Datum: rear face of an aluminium spindle body; z rearwards, in mm.

- Carries the shaft's rear bearing and closes the motor room against dusty cooling air.
- Body: bore 53.5 H7, eased to 53.7 over its last 6.5; M3 threads at (±19.5, ±23.5). Air channels open beside and diagonally outside a 59 mm circle and must stay usable.
- Bearing: 28 outside, z -13 to -5. Its outer ring must slide as the shaft warms but not creep round.
- Wave washer: 27.6 x 23, presses that ring forward with 40 N when 1.4 high.
- Lock nut on the shaft: 22 across, z -5 to 3, turning. Behind it the shaft is 10.6.
- Fan: 51 mm disc turning from z 6.5.
- Fan cover: stands on the body's rear face round the flange, 64 wide and 55.2 high inside, drawing in by 1 degree a side. Its 8 mm screw bosses, at (±28, 20.5) and (±28, -23.5) with y up from the axis, run out into its walls.
- Side load on the bearing 53 N; up to 12,000 rpm.
- 2,000 spindles a year, one in each.

The loads are light and the bearing slides anyway, so 6061-T6 aluminium will do. It is turned from bar, milled and hard anodised, which gives the sliding seat a hard skin. Spigot and seat are cut with 0.04 mm of play, of which the anodising takes 0.025 mm.

A groove 30.6 mm across in the seat holds an O-ring of 1.5 mm cord. It is squeezed to 1.3 mm, enough to stop the outer ring from creeping while it still slides.

Behind the seat, a step at z -3.6 gives the wave washer its 1.4 mm. A 23 mm pocket clears the lock nut by 0.5 mm, and a 2 mm wall closes it, with an 11 mm hole that leaves 0.2 mm round the shaft.

The flange is 5.5 mm thick and ends 1 mm short of the fan. Its bowed sides leave the air channels largely open.

The part in OpenSCAD (millimetres):

```openscad
// Rear shield.

$fn = 192;
eps = 0.01;

BODY_L = 155;
SHIELD_D = 53.5;
SHIELD_SCREWS = [[-19.5, 23.5], [19.5, 23.5], [19.5, -23.5], [-19.5, -23.5]];
CLEAR = 3.4;  // M3
REAR_OD = 28;
REAR_B = 8;
REAR_AT = 142;
WAVE_H = 1.4;
CORD_GROOVE = 30.6;
CORD_W = 2;
FLANGE_SIDE_R = 30;
SHIELD_T = 5.5;
SHIELD_WALL = 2;
SHIELD_POCKET = 23;
SHIELD_HOLE = 11;
SHIELD_PLAY = 0.04;  // in both its fits, of which the hard anodising takes 0.025
SHIELD = [[21.5, 27.1], [29, 0], [21.5, -27.1]];
SHIELD_R = 3;

SHIELD_AT = REAR_AT - BODY_L;
CORD_AT = SHIELD_AT + REAR_B / 2;
SPRING_END = SHIELD_AT + REAR_B + WAVE_H;
SHIELD_OUT = [
    [SHIELD_D - 1, SHIELD_AT],
    [SHIELD_D - SHIELD_PLAY, SHIELD_AT + 0.7],
    [SHIELD_D - SHIELD_PLAY, eps]
];
SHIELD_IN = [
    [REAR_OD + 1, SHIELD_AT - eps],
    [REAR_OD + 1, SHIELD_AT],
    [REAR_OD + SHIELD_PLAY, SHIELD_AT + 0.5],
    [REAR_OD + SHIELD_PLAY, SPRING_END],
    [SHIELD_POCKET, SPRING_END],
    [SHIELD_POCKET, SHIELD_T - SHIELD_WALL],
    [SHIELD_HOLE, SHIELD_T - SHIELD_WALL],
    [SHIELD_HOLE, SHIELD_T + eps]
];

// A round piece, from the (diameter, z) of its skin, bottom to top.
module turned(points) {
    last = len(points) - 1;
    rotate_extrude()
        polygon([
            [0, points[0][1]],
            for (p = points) [p[0] / 2, p[1]],
            [0, points[last][1]]
        ]);
}

// A flange with bowed sides, which leave the air channels open.
module flange_outline(side, corner) {
    bow = atan((side[1][0] - side[0][0]) / side[0][1]);
    centre = side[1][0] - FLANGE_SIDE_R / cos(bow);
    steps = 24;
    right = [
        side[2],
        for (i = [0 : steps])
            let (a = bow * (2 * i / steps - 1))
            [centre + FLANGE_SIDE_R * cos(a), FLANGE_SIDE_R * sin(a)],
        side[0]
    ];
    left = [for (i = [len(right) - 1 : -1 : 0]) [-right[i][0], right[i][1]]];

    offset(r = corner) offset(delta = -corner)
        polygon(concat(right, left));
}

module shield() {
    difference() {
        union() {
            linear_extrude(SHIELD_T) flange_outline(SHIELD, SHIELD_R);
            turned(SHIELD_OUT);
        }
        turned(SHIELD_IN);
        translate([0, 0, CORD_AT - CORD_W / 2])
            cylinder(d = CORD_GROOVE, h = CORD_W);
        for (p = SHIELD_SCREWS)
            translate([p[0], p[1], -eps])
                cylinder(d = CLEAR, h = SHIELD_T + 2 * eps);
    }
}

shield();
```
